An action camera in its waterproof case, 150 g, sits on a flat 4 mm plate on a survey boat and looks forward. Design the mount between them.

The plate has two M4 holes, 36 mm apart fore and aft; their midpoint is the datum. The camera's foot has two fingers, each 2.9 mm thick with a 3.3 mm gap, rounded to 7.5 mm about an M5 cross hole. That hole must lie athwartships over the datum. The case begins 23 mm above it. An M5 thumb screw with 24 mm of thread comes in from starboard, and the user must be able to set the tilt with one hand.

Allow for 5 g of slamming, sun and salt spray. Sixty a year.

Thin fingers, a nut pocket and a base in one small piece, sixty times a year: that is a job for printed nylon powder, without a mould. PA12 is tough enough for fingers that are squeezed together again and again.

Three fingers of 2.9 mm interleave with the camera's two, with 0.2 mm on each side, and the thumb screw clamps the stack. On the port side a 14 mm boss holds an M5 nut. Its six-sided pocket keeps the nut from turning, so one hand is enough. The pocket is drawn 0.1 mm tighter than a full-size nut, but a nut may be 0.22 mm smaller and printed nylon scatters by 0.2 mm or more. The fit alone may therefore drop the nut when the screw is out, so a little epoxy on its flats, kept off the thread, holds it in.

The pivot stands 30 mm above the plate. A solid block carries the fingers up to 20.5 mm, which keeps them short and clears the camera's rounded fingers by 2 mm. The base is 38 × 50 × 6 mm, and both screw heads stay clear of the block.

The part in FreeCAD (millimetres):

```python
"""Camera mount."""

import FreeCAD as App
import Part
from FreeCAD import Vector
from math import cos, radians, sin


def sind(angle):
    return sin(radians(angle))


def cosd(angle):
    return cos(radians(angle))


CLEAR = {3: 3.4, 4: 4.5, 5: 5.5, 6: 6.6}
CAMERA_PIVOT = 30
FINGER_T, FINGER_GAP, FINGER_R, MOUNT_BASE, MOUNT_SCREWS = 2.9, 3.3, 7.5, (38, 50, 6), (-18, 18)  # three fingers, to suit an action camera's two-finger foot, M5
CAMERA_NUT, CAMERA_NUT_GRIP = (8, 4.7), 0.1  # ISO 4032 M5: flats, height; its pocket in the mount is so much tighter


def fingers(places, pivot_z, root_z):
    """The round-ended fingers of an action-camera mount, on an M5 pivot along x."""
    solids = []
    for place in places:
        x = place - FINGER_T / 2
        root_left, root_right = Vector(x, -FINGER_R, root_z), Vector(x, FINGER_R, root_z)
        left, right = Vector(x, -FINGER_R, pivot_z), Vector(x, FINGER_R, pivot_z)
        outline = Part.Wire([
            Part.LineSegment(root_left, root_right).toShape(),
            Part.LineSegment(root_right, right).toShape(),
            Part.Arc(right, Vector(x, 0, pivot_z + FINGER_R), left).toShape(),
            Part.LineSegment(left, root_left).toShape(),
        ])
        finger = Part.Face(outline).extrude(Vector(FINGER_T, 0, 0))
        hole = Part.makeCylinder(CLEAR[5] / 2, FINGER_T + 2, Vector(x - 1, 0, pivot_z), Vector(1, 0, 0))
        solids.append(finger.cut(hole))
    return solids


FINGER_PITCH = (FINGER_T + FINGER_GAP)
MOUNT_HALF = FINGER_PITCH + FINGER_T / 2
CAMERA_NUT_SEAT = Vector(-MOUNT_HALF, 0, CAMERA_PIVOT)

base = Part.makeBox(*MOUNT_BASE, Vector(-MOUNT_BASE[0] / 2, -MOUNT_BASE[1] / 2, 0))
corners = [e for e in base.Edges if e.BoundBox.ZLength > MOUNT_BASE[2] / 2]
base = base.makeFillet(6, corners)
for y in MOUNT_SCREWS:
    base = base.cut(Part.makeCylinder(CLEAR[4] / 2, MOUNT_BASE[2] + 2, Vector(0, y, -1)))

block_x, block_y = MOUNT_BASE[0] - 4, 2 * FINGER_R + 4
block = Part.makeBox(block_x, block_y, CAMERA_PIVOT - FINGER_R - 2 - MOUNT_BASE[2],
                     Vector(-block_x / 2, -block_y / 2, MOUNT_BASE[2]))

nut_holder = Part.makeCylinder(FINGER_R - 0.5, CAMERA_NUT[1], CAMERA_NUT_SEAT, Vector(-1, 0, 0))
nut_r = (CAMERA_NUT[0] - CAMERA_NUT_GRIP) / 2 / cosd(30)
hexagon = Part.makePolygon([
    CAMERA_NUT_SEAT + Vector(0, nut_r * cosd(60 * i), nut_r * sind(60 * i)) for i in (0, 1, 2, 3, 4, 5, 0)
])
nut_holder = nut_holder.cut(Part.Face(hexagon).extrude(Vector(-CAMERA_NUT[1], 0, 0)))

mount = base.multiFuse([
    block,
    *fingers((-FINGER_PITCH, 0, FINGER_PITCH), CAMERA_PIVOT, MOUNT_BASE[2]),
    nut_holder,
]).removeSplitter()

result = mount
Part.show(result)
```
